- Closes one end of a twin-rotor vacuum chamber and carries both shafts; an evacuated oil space lies outside. 800 a year.
- Datum: chamber face z 0, outward positive; shafts x ±51; y up; mm.
- Chamber body, joined with flange sealant: blind M8 at radius 104 from the nearer shaft, every 30° from 15°, and at x ±26, y ±104; 10 mm dowels at x ±156, in holes that run through the body's flange to the air.
- Each shaft: 35 sleeve; 52 × 7 lip seal from z 4; 56 oil thrower at z 14.5; 72 bearing carrier down to z 22.5, its 78 square flange on 0.5 of shims on z 38 with M6 on a 62 square.
- Cover on z 38: O-ring at radius 120; M8 at radius 130.5, ±37.5, ±67.5, ±112.5, ±157.5° and x 0; 8 mm dowels at −45° and 135°.
- Oil trough: M5 at (−41, 99), (66, 50).
- G1/4 gas filter at (0, 50), to connect with the chamber's outlet side, which lies below the shafts.
- Rotor tip gap: 0.18.

Rotors with a 0.18 mm tip gap need bearing seats that stand true to the dowels. The dowel holes therefore run right through, so that they can be bored in one clamping with the seats, and taper plugs close them against the vacuum. The plate is cast iron, 38 mm thick, milled from both sides, with the chamber face ground.

The M8 heads sink 13 mm into the outer face, inside the O-ring, so no screw hole leads to the air. Four more M8 threads jack the plate off its dowels.

A cast well leaves a 14 mm floor round the bearing housings. The gas passage is drilled upward from the lower edge at z 9.5. Its 10.5 mm bore reaches z 14.75, above that floor, so a rib crosses the well there. A 5 mm hole opens it into the chamber at y −55.

Under each shaft a 12 mm slot takes the thrower's oil. It reaches 47 mm down, past the carrier flange's edge at 39, so the oil can leave.

The part in build123d (millimetres):

```python
"""Drive headplate."""

from contextlib import suppress
from math import cos, hypot, radians, sin
from build123d import *

CENTRES = 102
PITCH_R = CENTRES / 2
M5 = (5, 0.8)
M6 = (6, 1)
M8 = (8, 1.25)
M12_FINE = (12, 1.5)
G1_4 = (13.16, 1.337)
STATOR_END_AT = 150
STATOR_FLANGE_R = 118
BARREL_R = 90
DOWEL_D = 10
DOWEL_Y = 156
PAD_STOCK = 2  # skimmed off the cast pads and bosses
HEAD_T, HEAD_STEP = 38, 17
RIM_R = 140
JOINT_AT = STATOR_END_AT + HEAD_T
HEAD_BOSS_Z = 23
HEAD_SCREW_R = 104
HEAD_SCREW_D = 9
HEAD_SINK_D = 15
HEAD_SCREW_SINK = 13
HEAD_SCREW_PITCH = 52  # along the straight sides
JACK_ANGLES = (60, 120, 240, 300)
DOWEL_PLUG_THREAD = 14.5
COVER_DOWEL_D, COVER_THREAD, CLAMP_THREAD, TROUGH_THREAD = 8, 13, 14, 12
RETURN_W, RETURN_FROM, RETURN_TO, RETURN_DEPTH = 12, 28, 41, 26
WELL_IN, WELL_OUT, WELL_FLOOR = 52, 92, 14
FILTER_HEIGHT, PASSAGE_Z, PASSAGE_MOUTH, MOUTH_D = 50, 9.5, -55, 5
PASSAGE_STEPS = [(10.5, 105), (8, STATOR_FLANGE_R + FILTER_HEIGHT + 2)]  # diameter and depth
SEAL_AT = 154
SLEEVE_OD = 35
SEAL_OD = 52
BEARING_OD = 72
BEARING_W = 19
ABUTMENT_D = 62
SHIM_T = 0.5
HEAD_SEATS = {SLEEVE_OD + 1: HEAD_T, SEAL_OD: JOINT_AT - SEAL_AT, ABUTMENT_D: RETURN_DEPTH, BEARING_OD: BEARING_W + 2 * SHIM_T}  # diameter: depth
HEAD_LEAD_INS = [(BEARING_OD, HEAD_T, 0.3), (SEAL_OD, HEAD_T - RETURN_DEPTH, 0.8)]  # diameter, level, chamfer
CLAMP_SCREWS = 62
COVER_SCREW_R = 130.5
TROUGH_EARS = [(-92, 99, -42), (15, 50, 90)]
UP = (Align.CENTER, Align.CENTER, Align.MIN)
DOWN = (Align.CENTER, Align.CENTER, Align.MAX)
FLIP = Rot(180, 0, 0)


def facing(point, normal, x_dir=None):
    """A place on a face, z along the outward normal."""
    return Plane(point, x_dir=x_dir, z_dir=normal).location


def on_oval(radius, angle):
    """The point at that radius and angle from the nearer shaft."""
    side = 1 if cos(radians(angle)) > 0 else -1
    return side * PITCH_R + radius * cos(radians(angle)), radius * sin(radians(angle))


def square_of(pitch):
    return [Pos(x * pitch / 2, y * pitch / 2) for x in (-1, 1) for y in (-1, 1)]


SHAFTS = [Pos(-PITCH_R, 0), Pos(PITCH_R, 0)]
HEAD_SCREWS = [Pos(*on_oval(HEAD_SCREW_R, 15 + 30 * k)) for k in range(12)] + [Pos(x * HEAD_SCREW_PITCH / 2, y * HEAD_SCREW_R) for x in (-1, 1) for y in (-1, 1)]
JACK_HOLES = [Pos(*on_oval(HEAD_SCREW_R, a)) for a in JACK_ANGLES]
DOWELS = [Pos(-DOWEL_Y, 0), Pos(DOWEL_Y, 0)]
GEAR_COVER_SCREWS = [Pos(*on_oval(COVER_SCREW_R, 45 * k - 22.5)) for k in range(8)] + [Pos(0, s * COVER_SCREW_R) for s in (1, -1)]
COUPLING_COVER_SCREWS = [Pos(*on_oval(COVER_SCREW_R, a)) for a in (-37.5, 37.5)] + GEAR_COVER_SCREWS[2:]  # the pair at 37.5 degrees clears a pad on the cover's side
COVER_DOWELS = [Pos(*on_oval(COVER_SCREW_R, a)) for a in (-45, 135)]
CLAMP_HOLES = [shaft * p for shaft in SHAFTS for p in square_of(CLAMP_SCREWS)]
TROUGH_PLACE = SHAFTS[1]
TROUGH_HOLES = [Pos(x, y) for x, y, _ in TROUGH_EARS]
FILTER_PORT = Pos(0, FILTER_HEIGHT, HEAD_T)
PASSAGE_PORT = facing((0, PAD_STOCK - STATOR_FLANGE_R, PASSAGE_Z), (0, -1, 0))
CHAMBER_MOUTH = Pos(0, PASSAGE_MOUTH) * FLIP
PASSAGE = (PASSAGE_PORT, 13, M12_FINE, 12.5, *PASSAGE_STEPS[0])
FILTER_WAY = (FILTER_PORT, 0, G1_4, 11, 6, HEAD_T - PASSAGE_Z)


def outline(points, plane=Plane.XY):
    """A closed sketch; a third number rounds that corner."""
    with BuildSketch(plane) as sketch:
        Polygon(*[p[:2] for p in points], align=None)
        for p in points:
            if len(p) > 2:
                fillet(sketch.vertices().sort_by_distance((p[0], p[1], 0))[0], p[2])
    return sketch.sketch


def turned(points, mode=Mode.ADD):
    """Revolves an (r, z) section about z."""
    revolve(outline(points, Plane.XZ), Axis.Z, mode=mode)


def oval(points):
    """An (r, z) section carried round both shafts."""
    with BuildPart() as body:
        extrude(outline(points, Plane.YZ), amount=PITCH_R, both=True)
        mirror(about=Plane.XZ)
        for side in (1, -1):
            revolve(outline(points, Plane.YZ.offset(side * PITCH_R)), Axis((side * PITCH_R, 0, 0), (0, 0, -side)), 180)
    return body.part


def on_rim(edge):
    x, y, _ = edge @ 0.5
    return hypot(max(abs(x) - PITCH_R, 0), y) > RIM_R - 2


def blend(edges, radius):
    """A cast fillet along a run of edges, rolled from the longest edge at which it can start."""
    for first in edges.sort_by(SortBy.LENGTH, reverse=True):
        with suppress(ValueError):
            return fillet([first, *edges], radius)
    raise ValueError(f"no room for a blend of R{radius}")


def drilled(places, d, depth):
    with Locations(*places):
        Cylinder(d / 2, depth, align=DOWN, mode=Mode.SUBTRACT)


def spot_faced(places, d, height=12):
    with Locations(*places):
        Cylinder(d / 2, height, align=UP, mode=Mode.SUBTRACT)


def tapped(places, thread, depth):
    """A blind thread; the core hole runs three pitches further."""
    d, pitch = thread
    core, floor = round(d - pitch, 1) / 2, -depth - 3 * pitch
    with BuildPart(mode=Mode.PRIVATE) as hole:
        turned([(0, 0), (d / 2, 0), (d / 2, -depth), (core, -depth), (core, floor), (0, floor)])
    with Locations(*places):
        add(hole.part, mode=Mode.SUBTRACT)


def lead_in(places, d, size):
    with Locations(*places):
        Cone(d / 2, d / 2 + size, size, align=DOWN, mode=Mode.SUBTRACT)


def passage(place, spot, size, thread_depth, d, depth):
    if spot:
        spot_faced([place], spot, RIM_R - STATOR_FLANGE_R)
    tapped([place], size, thread_depth)
    drilled([place], d, depth)


def headplate_well():
    """The cored oil well round the bearing housings."""
    with BuildPart() as well:
        add(oval([(WELL_IN, HEAD_T), (WELL_IN + 1, WELL_FLOOR, 5), (WELL_OUT - 1, WELL_FLOOR, 5), (WELL_OUT, HEAD_T)]))
        # a rib for the equalising passage, and a land for the filter and trough
        for x0, x1, way in ((-12, 12, 1), (-14, PITCH_R + 21, -1)):
            extrude(outline([(x0 - 1.5, 0), (x1 + 1.5, 0), (x1, HEAD_T), (x0, HEAD_T)], Plane.XZ), amount=way * RIM_R, mode=Mode.SUBTRACT)
        flanks = [face for face in well.faces().filter_by(GeomType.PLANE) if abs(face.normal_at().X) > 0.9]
        fillet([edge for face in flanks for edge in face.edges() if edge.center().Z < HEAD_T - 1], 3)
    return well.part


def headplate_blank():
    """The casting's outside; its mould parts at the cover joint. The boss on the upper edge at x -51 stays undrilled here:
    it is for an evacuation port in the plate at the chamber's other end, which shares this casting."""
    reach, side = PITCH_R + RIM_R + 1, [(14, HEAD_STEP, 4), (10, HEAD_BOSS_Z - 13, 5)]
    lug = [(-reach, HEAD_T), (reach, HEAD_T), (reach, HEAD_STEP), *[(s * u - PITCH_R, z, r) for s in (1, -1) for u, z, r in side[::s]], (-reach, HEAD_STEP)]
    with BuildPart() as blank:
        with Locations((0, 0, HEAD_T)):
            Box(2 * reach, 2 * reach, HEAD_T - HEAD_STEP, align=DOWN)
        extrude(outline(lug, Plane.XZ.offset(-BARREL_R)), amount=reach - BARREL_R, dir=(0, 1, 0))
        add(oval([(0, 0), (RIM_R - 1, 0), (RIM_R, HEAD_T), (0, HEAD_T)]), mode=Mode.INTERSECT)
        fillet([edge for edge in blank.edges() if edge.center().Z < HEAD_STEP + 1 and on_rim(edge)], 2.5)
        add(oval([(0, 0), (STATOR_FLANGE_R, 0), (STATOR_FLANGE_R + 1, 2 * HEAD_STEP), (0, 2 * HEAD_STEP)]))
        blend(blank.new_edges, 3)
    return blank.part


def headplate(cover_screws):
    """The casting with its bearing seats, oil slots, and holes for chamber body, cover screws and bearing carriers."""
    top = Pos(0, 0, HEAD_T)
    with BuildPart() as plate:
        add(headplate_blank())
        add(headplate_well(), mode=Mode.SUBTRACT)
        for d, depth in HEAD_SEATS.items():
            drilled([top * p for p in SHAFTS], d, depth)
        for d, level, size in HEAD_LEAD_INS:
            lead_in([Pos(0, 0, level) * p for p in SHAFTS], d, size)
        with BuildSketch(Plane.XY.offset(HEAD_T)):  # oil return slots
            with Locations(*[p * Pos(0, -(RETURN_FROM + RETURN_TO) / 2) for p in SHAFTS]):
                SlotCenterToCenter(RETURN_TO - RETURN_FROM, RETURN_W, rotation=90)
        extrude(amount=-RETURN_DEPTH, mode=Mode.SUBTRACT)
        drilled([top * p for p in HEAD_SCREWS], HEAD_SCREW_D, HEAD_T)
        drilled([top * p for p in HEAD_SCREWS + JACK_HOLES], HEAD_SINK_D, HEAD_SCREW_SINK)
        drilled([top * p for p in JACK_HOLES], M8[0], HEAD_T)  # in these threads four of its own screws jack the plate off sealant and dowels
        # the dowel holes run through, so that they are bored with the bearing seats; taper plugs keep the vacuum
        drilled([top * p for p in DOWELS], DOWEL_D, HEAD_T)
        tapped([top * p for p in DOWELS], M12_FINE, DOWEL_PLUG_THREAD)
        tapped([top * p for p in cover_screws], M8, COVER_THREAD)
        tapped([top * p for p in CLAMP_HOLES], M6, CLAMP_THREAD)
    return plate.part


top = Pos(0, 0, HEAD_T)
with BuildPart() as plate:
    add(headplate(COUPLING_COVER_SCREWS))
    drilled([top * p for p in COVER_DOWELS], COVER_DOWEL_D, HEAD_T - HEAD_STEP)
    tapped([top * TROUGH_PLACE * p for p in TROUGH_HOLES], M5, TROUGH_THREAD)
    # equalising passage from the filter to the outlet side of the chamber
    passage(*PASSAGE)
    drilled([PASSAGE_PORT], *PASSAGE_STEPS[1])
    passage(*FILTER_WAY)
    drilled([CHAMBER_MOUTH], MOUTH_D, PASSAGE_Z)

result = plate.part
```
